A hose pump squeezes a silicone tube, 4 mm bore and 6 mm outside, against a round track of 18.6 mm radius. Three rollers do the squeezing, each on a fixed 3 mm steel pin 12 mm from the pump's axis, between cheeks 10.4 mm apart. The rotor's core has a radius of 6 mm. When the pump stops, a roller must hold the hose shut against 0.5 bar. Expect up to 20 N from the hose at 440 rpm, in runs of about half a minute, without lubrication. Sixty rollers a year.

Two hose walls make 2 mm. To shut the hose firmly I squeeze them by 20%, to 1.6 mm, so the roller must reach 17 mm from the pump's axis: 12 plus a radius of 5. At 10 mm across it still clears the core by 1 mm.

Pressed flat, the hose is about 9 mm wide. A length of 10 mm covers it and leaves 0.2 mm to each cheek. The edges are chamfered by 0.3 mm so that they don't cut the silicone.

Acetal runs dry on steel, so the roller is its own bearing, turned and reamed to 3.1 mm. It spins at about 1,500 rpm. With 20 N on 3 x 10 mm that is 0.67 MPa at 0.24 m/s, too much for continuous dry running but acceptable for half a minute.

The part in CadQuery (millimetres):

```python
"""Pump roller."""

import cadquery as cq

ROLLER_D = 10
ROLLER_L = 10
ROLLER_BORE = 3.1

result = (
    cq.Workplane("XY")
    .circle(ROLLER_D / 2)
    .extrude(ROLLER_L)
    .edges("%CIRCLE")
    .chamfer(0.3)
    .faces("<Z")
    .workplane()
    .hole(ROLLER_BORE)
)
```
